Where the rod leaves a small linear actuator, the two halves of its moulded case end in half-round spigots, and this part keeps them together. Closed, the spigots form a cylinder 10.35 mm in diameter and 4 mm long, in front of a flat shoulder. An 8 mm rod slides through them and pushes sideways with no more than about 5 N. When the rod is drawn in, the fork on its end stops 2 mm beyond the spigots. The actuator works outdoors in dry weather, and 6,000 are built each year.

The two halves would gape at the nose if nothing closed them. A plain hoop does this in the least space.

Its bore is 10.5 mm, which leaves about 0.075 mm a side for adhesive on the spigots. The outside is 12.2 mm, a wall of 0.85 mm. In aluminium that is far more than 5 N needs, yet still easy to turn. The length is 4 mm, the same as the spigots, so the ring ends flush and keeps the full 2 mm to the fork.

I turn it from 6061 tube in one chucking. One end has a 0.3 mm chamfer inside, which leads it over the two halves, and both ends are chamfered outside. Anodising protects it.

The model, in CadQuery:

```python
"""Nose ring. Bonded over the two half spigots of the case."""

import cadquery as cq

EDGE = 0.3  # chamfers and lead-ins on machined pieces
CASE_END = 81
CASE_NOSE = 85
RING_BORE = 10.5
RING_D = 12.2

ring = (
    cq.Workplane("XY")
    .circle(RING_D / 2)
    .circle(RING_BORE / 2)
    .extrude(CASE_NOSE - CASE_END)
    # both rims at the bottom, only the outer one at the top
    .edges("%CIRCLE")
    .filter(lambda e: e.Center().z < EDGE or e.radius() > (RING_BORE + RING_D) / 4)
    .chamfer(EDGE)
)

result = ring
```
